A pedal arm of a stepper turns on a fixed axle that leaves the side of a post at a slope. This part keeps the arm's bearing off the post.

Datum: the point where the centreline of the axle's straight outer part, extended inward, meets the post's middle plane.

- The axle is 25 mm in diameter and rises outward at 20 degrees to the horizontal.
- The post's side is flat and vertical, 25 mm from the middle plane.
- The arm's acetal bush has a 38 mm flange, whose face runs against this part 38 mm along the axle.
- A weld bead up to 3 mm high surrounds the axle at the post and must not be touched.
- Thrust toward the post is up to 400 N, while the bush rocks through about 30 degrees.
- Slides on from the axle's end after coating. 100,000 a year.

One end must be square to the axle and the other must meet the post at 20 degrees, so a plain washer won't do. I mould a small cup in PA6, which runs well against acetal, and let the mould part along the mitre.

The closed end is 2 mm thick, with a 25.3 mm bore that slides on the axle. Its 36 mm face carries the bush's flange. At 400 N on roughly 370 mm² the pressure is about 1.1 MPa.

A 2 mm skirt runs back to the post, which makes the cup about 5 mm long on one side and 18 mm on the other. Being hollow, it leaves at least 3.5 mm round the axle for the weld bead. The mitred edge also stops the cup from turning with the arm. The skirt has 0.75 degrees of draft, and the face's outer edge is rounded.

CAD program (CadQuery, mm):

```python
"""Axle spacer. Its mitred skirt stands on the post, clear of the axle's weld; the arm's bush runs on its face.

The datum is the origin; z runs outward along the axle, and +y is the upper side."""

from math import radians, tan
import cadquery as cq

PLAY = 0.3
DRAFT = 0.75
POST_W = 50
SLOPE = 20
AXLE_D = 25
SHOULDER, SHOULDER_D, SHOULDER_WALL = 38, 36, 2  # the face's distance from the datum, its diameter, and the walls


def taper(depth, angle):
    return depth * tan(radians(angle))


r, bore, ceiling = SHOULDER_D / 2, (AXLE_D + PLAY) / 2, SHOULDER - SHOULDER_WALL
foot = r + taper(SHOULDER, DRAFT)
outermost = cq.selectors.RadiusNthSelector(-1)

spacer = (
    cq.Workplane("XZ")
    .polyline([(foot - SHOULDER_WALL, 0), (foot, 0), (r, SHOULDER), (bore, SHOULDER), (bore, ceiling), (r - SHOULDER_WALL, ceiling)])
    .close()
    .revolve(360, (0, 0, 0), (0, 1, 0))
)
spacer = spacer.faces(">Z").edges(outermost).fillet(1)
spacer = spacer.faces("|Z").faces(">Z[-2]").edges(outermost).fillet(0.8)

# the post's side, 20 degrees off square to the axle, mitres the skirt
post = cq.Workplane("XY").box(2 * POST_W, 2 * POST_W, POST_W).rotate((0, 0, 0), (1, 0, 0), SLOPE)

result = spacer.cut(post)
```
